Two motors and their gears lie in an open bay on the right side of a robot's forearm, and this part closes it against welding spatter. The datum is the rear end of the bay's seam at mid-height, with x forward along the forearm. The seam runs forward and leans 10° to the right; along it, M4 threads stand at 48, 106, 181 and 234, each 46 above and below the middle. The contents reach to the right by 54 at x 35 to 57, 59 at x 57 to 135, 63 at x 135 to 167, 52 at x 167 to 278, and 55 from there on. They rise 37 above the middle at x 57 to 135, and 41 at x 135 to 167. A fixed band begins at x 283, the forearm is 100 high, and nothing may stand out more than 85 to the right. Fitters remove the part for service. 1,500 a year are needed.

The bay's contents bulge in the middle and taper to the rear, so the cover is a dome, which sheet could only follow with welded seams. At 1,500 a year a permanent mould pays. The dome opens to one side only and has draft, so gravity die-cast A356 needs no core.

Its wall is about 3.5. On the steep rear slope, at x 8 to 31, the same offset within each cross-section would leave only some 2.4 square to the surface, and a gravity die wants 3 or more. So the outside stands 1.5 further out at the rear end and 1 at x 31, fading to nothing by x 66, which keeps the wall above 3. The crown stands 74 out at most, which clears the gear train by some 7 and stays inside the 85 limit. Eight bosses stand inside at the seam. Each is spot-faced to leave 8 of metal under its M4 head, so an M4 x 16 screw has 8 of thread in the forearm. Placed about its screw like the others, the upper boss at 181 would pass the top corner of the gear train by only 0.5, which a casting can stray; it stands 1.5 further forward, which leaves 1.5 there and some 1.9 of wall beside its screw's pocket. A plain spot-face, 9 wide, would break 0.9 out of the flank at each boss and leave sharp edges, so each is milled on out through the flank as an open slot, whose mouth flares on a radius of 3. The slanted seam is milled flat to sit on the bay's edge. The front end is milled too, 1 short of the band, so the cover lifts off without catching. This cut takes off the casting's whole front wall, as the drive runs on into the band, and leaves a slot 1 wide that fine spatter could pass. A strip of silicone sponge 1.5 thick, glued to the band's face behind the cover's edge, closes it. The edge nips the strip by 0.5, and as the cover goes home along its slanted screws, it meets the strip only in the last 3. Paint finishes the cover.

CAD program (CadQuery, mm):

```python
"""Forearm cover. The origin lies 184 behind the brief's datum and 47 to its left, at the same height; -y is right."""

import math
import cadquery as cq

RIGHT = (0, -1, 0)
DRAFT = 1.5
CLEAR = {4: 4.5}


def sin(a):
    return math.sin(math.radians(a))


def cos(a):
    return math.cos(math.radians(a))


def tan(a):
    return math.tan(math.radians(a))


def both_sides(corners):
    """An outline that is symmetric about v = 0, from its upper half."""
    return corners + [(u, -v, r) for u, v, r in corners[::-1] if v]


def neighbours(corners):
    points = [cq.Vector(u, v, 0) for u, v, _ in corners]
    return [(p, (points[k - 1] - p).normalized(), (points[(k + 1) % len(points)] - p).normalized()) for k, p in enumerate(points)]


def inset(corners, by):
    """The convex outline drawn in all round; the radii stay concentric."""
    drawn = []
    for (p, a, b), (_, _, r) in zip(neighbours(corners), corners):
        q = p + (a + b) * (by / b.cross(a).z)
        drawn.append((q.x, q.y, r and r - by))
    return drawn


def outline(workplane, corners):
    """A closed wire from corners (u, v, radius)."""
    arcs = []
    for (p, a, b), (_, _, r) in zip(neighbours(corners), corners):
        half = a.getAngle(b) / 2
        if r:
            reach = r / math.tan(half)
            arcs.append((p + a * reach, p + (a + b).normalized() * (r / math.sin(half) - r), p + b * reach))
        else:
            arcs.append((p, None, p))
    wire = workplane.moveTo(arcs[0][0].x, arcs[0][0].y)
    for (_, middle, end), following in zip(arcs, arcs[1:] + arcs[:1]):
        if middle is not None:
            wire = wire.threePointArc((middle.x, middle.y), (end.x, end.y))
        if (following[0] - end).Length > 1e-4:
            wire = wire.lineTo(following[0].x, following[0].y)
    return wire.close()


ROOT = 184
BAND = 467
HALF_HEIGHT = 50
SEAM_Y, SEAM_SLANT = -47, 10  # the cover's seam, at the root
SEAM_WAY = (-sin(SEAM_SLANT), -cos(SEAM_SLANT), 0)
SEAM = cq.Plane(origin=(ROOT, SEAM_Y, 0), xDir=(cos(SEAM_SLANT), -sin(SEAM_SLANT), 0), normal=SEAM_WAY)
SCREW_SPOTS = [(u, v) for u in (48, 106, 181, 234) for v in (-46, 46)]  # on the seam
FOREARM_COVER_SCREWS = [SEAM.toWorldCoords((u, v, 0)).toTuple() for u, v in SCREW_SPOTS]
BOSS_BACK = (3, 3, 3, 3, 3, 1.5, 3, 3)  # each boss stands so far behind its screw; the upper one at 181 clears the gear train's corner
COVER_WALL, COVER_LUG = 3, 8
COVER_ROWS = [(180, -70), (215, -105), (250, -117), (290, -120), (335, -121), (380, -121), (425, -120), (474, -120)]  # x, crown
COVER_SKIN_ROWS = [(180, -71.5), (215, -106), *COVER_ROWS[2:]]  # the outside stands further out on the steep rear slope, to keep the wall above 3


def screw_slot(u, v):
    """A screw's spot face, 9 wide, which runs out through the flank and flares there."""
    way = math.copysign(1, v)
    return [(u + x, v + way * z, r) for z, x, r in both_sides([(-4.5, 4.5, 4.5), (4, 4.5, 3), (4, 10, 0), (8, 10, 0)])]


def cover_dome(wall, rows):
    sections = []
    for x, crown in rows:
        rim = SEAM_Y - (x - ROOT) * tan(SEAM_SLANT) + 6
        lean = (rim - crown - 16) * tan(DRAFT)
        half = [(rim + 2 * wall, HALF_HEIGHT, 0), (crown + 15, HALF_HEIGHT - lean, 20), (crown + 1.5, 28, 40), (crown, 0, 200)]
        sections.append(outline(cq.Workplane("YZ", origin=(x, 0, 0)), inset(both_sides(half), wall)).val())
    return cq.Workplane(obj=cq.Solid.makeLoft(sections, False))


def stretch(rear, front):
    """The space between a rear end that leans by 3 degrees and an upright front end."""
    low, high = -130, -30
    return (
        cq.Workplane("XY")
        .polyline([
            (rear - (low - SEAM_Y) * tan(3), low),
            (front, low),
            (front, high),
            (rear - (high - SEAM_Y) * tan(3), high),
        ])
        .close()
        .extrude(60, both=True)
    )


skin = cover_dome(0, COVER_SKIN_ROWS).intersect(stretch(ROOT + 1, BAND - 1))  # a strip of sponge on the band closes the slot

room = cover_dome(COVER_WALL + 0.5, COVER_ROWS).intersect(stretch(ROOT + 6, BAND + 3))
for (x, y, z), back in zip(FOREARM_COVER_SCREWS, BOSS_BACK):
    foot = cq.Vector(x - back, y + 8, z + math.copysign(5, z))
    room = room.cut(cq.Workplane(obj=cq.Solid.makeCone(11.5, 14, 80, foot, cq.Vector(*RIGHT))))  # screw bosses

cover = skin.cut(room)

# the seam face
cover = cover.cut(cq.Workplane(SEAM).center(150, 0).rect(320, 120).extrude(-20))

# screw seats and holes
for u, v in SCREW_SPOTS:
    cover = cover.cut(outline(cq.Workplane(SEAM).workplane(offset=COVER_LUG), screw_slot(u, v)).extrude(60))
cover = cover.cut(cq.Workplane(SEAM).pushPoints(SCREW_SPOTS).circle(CLEAR[4] / 2).extrude(COVER_LUG + 1, both=True))

result = cover
```
